- Joins two earth wires through a 15 mm plastic wall: one from a moving filling tube in front, one from the machine's earth behind.
- Datum: the axis of a stainless pipe union in the wall, at the wall's front face.
- The union has a G3/4 thread, 26.4 mm across, and a hexagon of 32 mm across flats, which clamps this part to the wall.
- 36 mm below the axis the wall has a 6.6 mm hole for an M5 x 40 mm screw. The front wire's ring lug lies under its head. Nuts on its rear end hold the other lug and do not touch the wall.
- The plastic creeps, so no electrical contact may depend on pressure through it.
- Solvent vapour and rinsing water. No mechanical load beyond the wires.
- 40 a year.

The nuts behind do not bear on the wall, so something in front has to hold the screw. The tab does it with an M5 thread. The screw's head pulls the lug straight onto the steel, and the joint stays tight even if the plastic creeps.

The sheet is 3 mm thick, which gives nearly four turns of M5. Stainless 304 stays clean in vapour and water, so the contact does not rust.

A 27 mm hole passes the union's thread. The outline is a slot shape 38 mm wide and 64 mm long, which leaves 5.5 mm of metal round the large hole and 6.5 mm beyond the thread.

Outline and large hole are laser-cut. The small hole is drilled and tapped afterwards, as a laser-cut edge is a poor start for a thread.

The part in OpenSCAD (millimetres):

```openscad
// Earth tab. Lies under the pipe union's hexagon. The screw in it joins the filling tube's earth wire to the machine's, metal on metal.
// The origin lies on the union's axis at the wall's front face; x points down, and z out of the wall.

$fn = 96;

EARTH_TAB_REACH = 36;
EARTH_SHEET_T = 3;

module holes(points, d) {
    for (p = points)
        translate(p) circle(d = d);
}

module tab() {
    linear_extrude(EARTH_SHEET_T)
        difference() {
            hull() {
                circle(d = 38);
                translate([EARTH_TAB_REACH - 10, 0]) circle(d = 38);
            }
            holes([[0, 0]], 27);
            holes([[EARTH_TAB_REACH, 0]], 5);
        }
}

tab();
```
